Technicians reach a rover's fuses and circuit boards through an opening in its belly. The part wanted here closes that opening and brings the battery out with it.

Requirements, from the middle of the opening, x along the rover and y across:
- The opening is 284 x 220 mm with 10 mm corners.
- The hull floor round it has twelve M4 nuts: at x ±51 and ±153 with y ±121, and at x ±153 with y ±40.
- A foam seal, 22 mm wide all round, is squeezed to 2 mm between floor and part. Spacers at the screws set the gap.
- The battery weighs 1.5 kg. Its clamp has feet with holes for M4 at x ±52, y ±55, and is tightened from the battery's side.
- The part is the rover's lowest surface and passes over stones, so nothing of the battery's fastening may stand out below.
- Needed: 5 a year.

A flat plate does this job, with no fold to upset the seal. It is laser-cut from 2 mm 5052-H32 and measures 328 x 264 mm, which covers the opening and the full 22 mm of foam. The corners have a radius of 6 mm.

The battery's 15 N hangs between screw rows 242 mm apart. Taken on a strip as wide as the 104 mm between the clamp's holes, that is 15 × 242 / 4 = 0.9 N m, or 13 MPa. This leaves ample room for jolts, and a thin plate costs little ground clearance.

Twelve 5.5 mm holes pass the M4 screws. The four holes for the clamp are 4 mm and take self-clinching studs, whose heads end flush with the underside. The clamp goes over the studs and is tightened from inside, so battery and hatch come off as one.

The part in CadQuery (millimetres):

```python
"""Hatch. The battery comes out with it; fuses, boards, drivers and plugs are then in reach."""

import cadquery as cq

THIN = 2
CLEAR = {3: 3.4, 4: 4.5, 5: 5.5, 6: 6.6}  # ISO 273 clearance holes
HATCH_L = 284
HATCH_W = 220
HATCH_LAP = 22
HATCH_HOLES = [(x, side * (HATCH_W + HATCH_LAP) / 2) for side in (1, -1) for x in (-153, -51, 51, 153)] + [(end * (HATCH_L + HATCH_LAP) / 2, y) for end in (1, -1) for y in (-40, 40)]
CLAMP_STUDS = [(x, y) for x in (-52, 52) for y in (-55, 55)]

hatch = (
    cq.Workplane("XY")
    .rect(HATCH_L + 2 * HATCH_LAP, HATCH_W + 2 * HATCH_LAP)
    .extrude(THIN)
    .edges("|Z")
    .fillet(6)
    .faces(">Z")
    .workplane(origin=(0, 0, THIN))
    .pushPoints(HATCH_HOLES)
    .hole(CLEAR[5])
    .pushPoints(CLAMP_STUDS)
    .hole(4)
)

result = hatch
```
